Rear half of a drone's hand-held transmitter; it closes the case and holds the cells. Datum: its outer face at z = 0, y from the bottom edge, symmetric about x = 0, in mm.

- It meets the front half at z = 22. Corners there, with radii: (103, 0) 22, (108.5, 75) 250, (108.5, 172) 20, (0, 192.4) 150. A head spans x ±42.5 up to y 193.5. A carrying loop runs from (80, 173) to (51.5, 227.5) outside, and from (57, 173) to (43, 215) inside. Two feet on the bottom edge, at x ±79, are shared with the front half: 12 wide, 1.5 proud, and 7 to each side of the seam.
- Six 2.2 x 6.5 screws enter the front at (±96, 45), (±97, 140), (±52, 175).
- Six AA cells side by side, 15 apart, centred at y 50, with axes at z 9.8. Contact plates with 5 x 1 tabs stand at y 22.5 and 77.5.
- Cell cover: 96 x 78 x 1.5, centred at y 50, with screws at y 15.5 and 84.5.
- A circuit board lies at z 21.9.
- Handled and dropped outdoors; 30,000 a year.

Cells and board share 22 mm of depth, so the cell bay sets the section. It is 91.5 x 56.4 mm, and its inner roof is at z = 17.2, just over the cells. With a 1.8 mm wall the roof's far side is at 19, which leaves 2.9 mm under the board for the contacts' tabs. Five low ribs under the roof keep the cells apart. Slots through the roof take the tabs.

The cells lie head to tail, and the contacts accept a cell either way round. With one cell reversed the set still gives 6 V and drives current backward through that cell, which can then leak or burst. So a plus and a minus are sunk 0.3 mm into the roof near the ends of each cell: plus toward the top edge at x = -37.5, -7.5 and 22.5, and toward the bottom edge at the other three. They leave 1.5 mm of roof. The marks guide the user, but don't stop a cell that is put in the wrong way round.

The half is moulded in ABS, with 3 degrees of draft on its flanks, so it draws straight off the core. Back edges are rounded to 9 mm for the hands. A lip 1.2 mm high enters the front half and lines up the seam.

The case screws sit in 4.8 mm wells that stop 2 mm short of the seam, so a short 6.5 mm screw still bites 4.5 mm into the front. The cover lies flush in a recess 1.5 mm deep, with a notch at one side for a fingernail. In a notch no deeper than the cover, a nail would meet the cover's edge but couldn't get under it. So the notch goes 1 mm deeper, to z = 2.5, and runs from x = 47 to 52: 1 mm of it lies under the cover's edge, and 4 mm beside it. The inner face behind it rises by the same 1 mm, which keeps the wall at 1.8 mm. Inside, the roots of wells and bay are rounded.

CAD program (CadQuery, mm):

```python
"""Transmitter back."""

import math
import cadquery as cq

SLIGHT_DRAFT = 0.6
DRAFT = 1
PAST = 2  # each half's bodies run this far past the seam, and are trimmed to it
LIP_H, LIP_PLAY = 1.2, 0.1
SCREW_D = 2.2
BOSS_D, CLEAR_D = 4.6, 2.5
WELL_D, WELL_BOSS_D, WELL_FLOOR = 4.8, 7, 2  # screw wells of this half
PILOT_SHARE = 0.8  # of a tapping screw's diameter
CORNER_R, ROOT_R = 0.8, 0.5  # inside corners between walls, and the roots of bosses and ribs
WALL = 1.5
TX_SEAM = 22
TX_WALL = 1.8
TX_DRAFT = 3
TX_PLAN = [(103, 0, 22), (108.5, 75, 250), (108.5, 172, 20), (0, 192.4, 150)]  # corners and their radii
TX_BACK_R = 9
HEAD, HEAD_DEPTH = [(42.5, 140), (42.5, 193.5)], 15
HANDLE = [(80, 173), (51.5, 227.5)]
HANDLE_GAP = [(57, 173), (43, 215)]
HANDLE_H = 5.5
TX_FOOT_X, TX_FOOT = 79, (12, 3, 7)
TX_SCREWS = [(s * x, y) for s in (-1, 1) for x, y in ((96, 45), (97, 140), (52, 175))]
CELLS = 6
CELL_PITCH = 15
CELL_Y = 50
CELL_BAY, CELL_BAY_TOP, COVER, COVER_T, COVER_SCREW = (91.5, 56.4), 17.2, (96, 78), 1.5, 34.5
COVER_NOTCH, NOTCH_FLOOR = (5, 16), 2.5  # deeper than the cover, so that a nail gets under its edge
POLE_MARK, POLE_MARK_Y, POLE_MARK_DEPTH = (4, 0.8), 21, 0.3  # one bar; its distance from the cells' middle
CONTACT_Y = 27.8
CONTACT_TAB = (5, 1)


def tan(degrees):
    return math.tan(math.radians(degrees))


def both_sides(half):
    """An outline that is symmetric about x = 0, from its right half."""
    return [*half, *[(-p[0], *p[1:]) for p in reversed(half) if p[0]]]


def moved_in(points, z, inset):
    """The corners of a level, counterclockwise polygon whose sides are moved in by inset."""
    corners = [cq.Vector(p[0], p[1], z) for p in points]
    inward = [cq.Vector(0, 0, 1).cross(b - a).normalized() for a, b in zip(corners, corners[1:] + corners[:1])]
    return [p + (m + n) * (inset / (1 + m.dot(n))) for p, m, n in zip(corners, inward[-1:] + inward, inward)]


def flat(corners):
    return cq.Face.makeFromWires(cq.Wire.makePolygon(corners, close=True))


def drafted(points, z0, z1, draft, inset=0):
    """A prism on a polygon at z0 whose sides lean in on their way to z1."""
    low, high = moved_in(points, z0, inset), moved_in(points, z1, inset + abs(z1 - z0) * tan(draft))
    sides = [(low[k - 1], low[k], high[k], high[k - 1]) for k in range(len(low))]
    shell = cq.Shell.makeShell([flat(list(corners)) for corners in (low, high, *sides)])
    return cq.Workplane(obj=cq.Solid.makeSolid(shell))


def copies(shape, places):
    return cq.Workplane("XY").pushPoints(places).eachpoint(lambda place: shape.moved(place))


def pin(places, d, tip, root, draft=DRAFT):
    """Bosses or cored holes along z: d across at the tip, wider toward the root."""
    radii = [d / 2, d / 2 + abs(root - tip) * tan(draft)]
    if tip > root:
        radii.reverse()
    cone = cq.Solid.makeCone(*radii, abs(root - tip), cq.Vector(0, 0, min(tip, root)), cq.Vector(0, 0, 1))
    return copies(cone, places)


def pilot(places, mouth, floor):
    """The cored holes for tapping screws."""
    return pin(places, PILOT_SHARE * SCREW_D - 2 * abs(floor - mouth) * tan(SLIGHT_DRAFT), floor, mouth, SLIGHT_DRAFT)


def pad(places, length, width, root, tip, radius=0, draft=DRAFT):
    """Drafted blocks along z, of this size at their root."""
    x, y = length / 2, width / 2
    block = drafted([(-x, -y), (x, -y), (x, y), (-x, y)], root, tip, draft)
    if radius:
        block = block.edges(">>Z[1]").fillet(radius)
    return copies(block.val(), places)


def creases(body, *parts):
    """The edges of a body that lie on no edge of the parts it is made from."""
    old = cq.Compound.makeCompound([edge for part in parts for edge in part.edges().vals()])
    return body.edges().filter(
        lambda edge: old.distance(cq.Vertex.makeVertex(*edge.positionAt(0.5).toTuple())) > 0.001
    )


def cut_rounded(body, tool, radius):
    """Cuts the tool from the body and rounds the creases that this makes."""
    return creases(body.cut(tool), body, tool).fillet(radius)


CELL_XS = [(k - (CELLS - 1) / 2) * CELL_PITCH for k in range(CELLS)]
COVER_SCREWS = [(0, CELL_Y + s * COVER_SCREW) for s in (-1, 1)]
COVER_BOSS_Z = 3.8


def case_bodies(inset):
    """Case, head and handle of the back half."""
    grown = inset - PAST * tan(TX_DRAFT)

    outline = both_sides(TX_PLAN)
    corners = moved_in(outline, -PAST, grown)
    plan = flat(corners)
    for (*_, radius), corner in zip(outline, corners):
        vertex = min(plan.Vertices(), key=lambda v: (v.Center() - corner).Length)
        plan = plan.fillet2D(radius - grown, [vertex])
    case = cq.Workplane(
        obj=cq.Solid.extrudeLinear(plan, cq.Vector(0, 0, PAST + TX_SEAM - inset), taper=TX_DRAFT)
    )
    case = case.faces(">Z").edges().fillet(TX_BACK_R - inset)

    head = drafted(both_sides(HEAD), -PAST, HEAD_DEPTH - inset, TX_DRAFT, grown)
    head = head.edges("not <Z").fillet(2.6 - inset)

    handle = drafted([*both_sides(HANDLE), *both_sides(HANDLE_GAP)[::-1]], -PAST, HANDLE_H - inset, TX_DRAFT, grown)
    handle = handle.faces(">Z").edges().fillet(4.2 - inset)

    return [body.mirror("XY").translate((0, 0, TX_SEAM)) for body in (case, head, handle)]


def with_handle(case, handle):
    """One half of the case, with its handle blended into it."""
    return (
        creases(case.union(handle), case, handle)
        .filter(lambda edge: edge.Center().z < TX_SEAM + PAST - 0.01)
        .fillet(CORNER_R)
    )


def case_plate(inset, z0, z1):
    """The outline that the bodies have at the seam, as a plate from z0 to z1 above the seam."""
    plates = []
    for body in case_bodies(inset + PAST * tan(TX_DRAFT)):
        wire = body.faces(">Z").wires().val().translate(cq.Vector(0, 0, z0 - PAST))
        plates.append(cq.Workplane(
            obj=cq.Solid.extrudeLinear(cq.Face.makeFromWires(wire), cq.Vector(0, 0, z1 - z0))
        ))
    case, head, handle = plates
    return case.union(head).union(handle)


def case_feet():
    feet = pad(
        [(-TX_FOOT_X, 0), (TX_FOOT_X, 0)], *TX_FOOT[:2], TX_SEAM, TX_SEAM - TX_FOOT[2], draft=TX_DRAFT
    )
    return feet.cut(case_plate(TX_WALL / 2 - 0.3, -10, 10))


def contact_places():
    """x and end (1 or -1) of each plate, first those that bridge two cells, then those under one; the cells lie head to tail."""
    bridges = [((CELL_XS[k] + CELL_XS[k + 1]) / 2, 1 if k % 2 == 0 else -1) for k in range(CELLS - 1)]
    return [*bridges, (CELL_XS[0], -1), (CELL_XS[-1], -1)]


def back_outside():
    case, head, handle = case_bodies(0)
    outside = (
        with_handle(case, handle)
        .union(head)
        .union(case_feet())
        .cut(cq.Workplane("XY", origin=(0, 100, TX_SEAM)).rect(300, 300).extrude(2 * PAST))
        .union(case_plate(TX_WALL / 2 + LIP_PLAY / 2, -0.5, LIP_H))
    )

    middle = [(0, CELL_Y)]
    bay = pad(middle, *CELL_BAY, 0, CELL_BAY_TOP, 1, SLIGHT_DRAFT).faces(">Z").edges().fillet(CORNER_R)
    outside = (
        outside
        .cut(pad(middle, COVER[0] + 0.5, COVER[1] + 0.5, -1, COVER_T, 3))
        .cut(bay)
        # for a fingernail, and the stub of the cover's gate
        .cut(pad([(COVER[0] / 2 + 1.5, CELL_Y)], *COVER_NOTCH, -1, NOTCH_FLOOR, 1.5))
    )

    # ribs between the cells, with rounded roots
    ribs = [(x + CELL_PITCH / 2, CELL_Y) for x in CELL_XS[:-1]]
    roots = cq.selectors.BoxSelector(
        (-40, CELL_Y - 20, CELL_BAY_TOP - 0.1), (40, CELL_Y + 20, CELL_BAY_TOP + 0.1)
    )
    outside = (
        outside
        .union(pad(ribs, 1.3, 36, CELL_BAY_TOP + 0.5, CELL_BAY_TOP - 3.6))
        .edges(roots)
        .fillet(ROOT_R)
    )

    contacts = [(x, CELL_Y + end * (CONTACT_Y - 0.3)) for x, end in contact_places()]
    # a minus at both ends of each cell
    minuses = [(x, CELL_Y + s * POLE_MARK_Y) for x in CELL_XS for s in (-1, 1)]
    # the second bar makes a plus
    pluses = [(x, CELL_Y + (POLE_MARK_Y if k % 2 == 0 else -POLE_MARK_Y)) for k, x in enumerate(CELL_XS)]
    clearance = (
        cq.Workplane("XY", origin=(0, 0, TX_SEAM - WELL_FLOOR))
        .pushPoints(TX_SCREWS)
        .circle(CLEAR_D / 2)
        .extrude(WELL_FLOOR + 0.5)
    )
    return (
        outside
        .cut(pad(contacts, *CONTACT_TAB, CELL_BAY_TOP - 1, CELL_BAY_TOP + TX_WALL + 0.5, draft=0))
        .cut(pad(minuses, *POLE_MARK, CELL_BAY_TOP - 1, CELL_BAY_TOP + POLE_MARK_DEPTH))
        .cut(pad(pluses, *POLE_MARK[::-1], CELL_BAY_TOP - 1, CELL_BAY_TOP + POLE_MARK_DEPTH))
        .cut(pin(COVER_SCREWS, WELL_BOSS_D + 0.6, COVER_BOSS_Z, 0))
        .cut(pilot(COVER_SCREWS, 0, COVER_BOSS_Z + 6))
        .cut(pin(TX_SCREWS, WELL_D, TX_SEAM - WELL_FLOOR, -1, SLIGHT_DRAFT))
        .cut(clearance)
    )


def back_inside():
    case, head, handle = case_bodies(TX_WALL)
    middle = [(0, CELL_Y)]
    inside = (
        case.union(head).union(handle)
        .cut(pad(middle, COVER[0] + 4, COVER[1] + 4, 0, COVER_T + TX_WALL, 4))
    )
    bay = pad(
        middle, CELL_BAY[0] + 2 * TX_WALL, CELL_BAY[1] + 2 * TX_WALL, 0, CELL_BAY_TOP + TX_WALL, 1 + TX_WALL, SLIGHT_DRAFT
    )
    inside = cut_rounded(inside, bay.faces(">Z").edges().fillet(WALL), CORNER_R)

    notch = [size + 2 * TX_WALL for size in COVER_NOTCH]
    inside = (
        inside
        .cut(pad([(COVER[0] / 2 + 1.5, CELL_Y)], *notch, 0, NOTCH_FLOOR + TX_WALL, 2))
        .cut(pin(COVER_SCREWS, WELL_BOSS_D + 3, COVER_BOSS_Z + 1.5, 0))
        .cut(pin(COVER_SCREWS, BOSS_D, COVER_BOSS_Z + 7.3, 0))
    )
    return cut_rounded(inside, pin(TX_SCREWS, WELL_BOSS_D + 0.4, TX_SEAM, 0, SLIGHT_DRAFT), CORNER_R)


result = back_outside().cut(back_inside())
```
